At each end of a rail cart a sound and light alarm hangs beside a wheel, where people can see it. It needs a support from the frame.

- Alarm: round base of 90 mm, hanging lens down. It has two M5 threads, 15 deep, 30 mm either side of its middle.
- Frame: the level top of a wheel arch, whose edge runs 152 mm from the alarm's middle. The alarm's base is to lie at the height of that top.
- The line through the two screws runs parallel to that edge.
- Load: the alarm weighs 0.35 kg, but someone may lean on it with 500 N.
- The two ends of the cart are turned half round from each other. One design should serve both.
- Dusty workshop, two to a cart, 120 a year.

Because the alarm's base lies level with the arch's top, a flat tongue is enough. It lies on the arch with a 25 mm lap for its weld, reaches out 152 mm to the alarm's middle and 197 mm to its round tip, and the alarm hangs from its underside.

The tongue is as wide as the alarm, 90 mm, and ends in the same circle, so no corner sticks out past the base. With 500 N at the alarm's middle, the arch's edge sees 500 x 152 = 76,000 N mm. A 7.94 mm plate takes that with 76,000 / (90 x 7.94² / 6) = 80 MPa in S235.

Two 5.5 mm holes pass the M5 screws from above. The cart's ends are half a turn apart, so the same laser-cut piece, turned round, fits both.

The model, in CadQuery:

```python
"""Alarm bracket."""

import cadquery as cq

WEB = 7.94
HEAVY = 12.7
GAUGE, SIDE_PLAY = 1435, 11
WHEEL_W = 104
FLANGE_W = 24
TRACK = (GAUGE - SIDE_PLAY) / 2 - FLANGE_W + WHEEL_W / 2
ARCH_IN = 58
ARCH_W = 100
ALARM_Y = 430
ALARM_D = 90
ALARM_SCREW = 30
ARCH_EDGE = TRACK - ARCH_IN - ARCH_W
ALARM_HOLES = [(-ALARM_SCREW, 0), (ALARM_SCREW, 0)]
drilled = True

bracket = (
    cq.Workplane("XY")
    .moveTo(-ALARM_D / 2, 0)
    .threePointArc((0, -ALARM_D / 2), (ALARM_D / 2, 0))
    .lineTo(ALARM_D / 2, ARCH_EDGE + 2 * HEAVY - ALARM_Y)
    .lineTo(-ALARM_D / 2, ARCH_EDGE + 2 * HEAVY - ALARM_Y)
    .close()
    .extrude(WEB)
)
if drilled:
    bracket = (
        bracket.faces(">Z")
        .workplane(origin=(0, 0, 0))
        .pushPoints(ALARM_HOLES)
        .hole(5.5)
    )

result = bracket
```
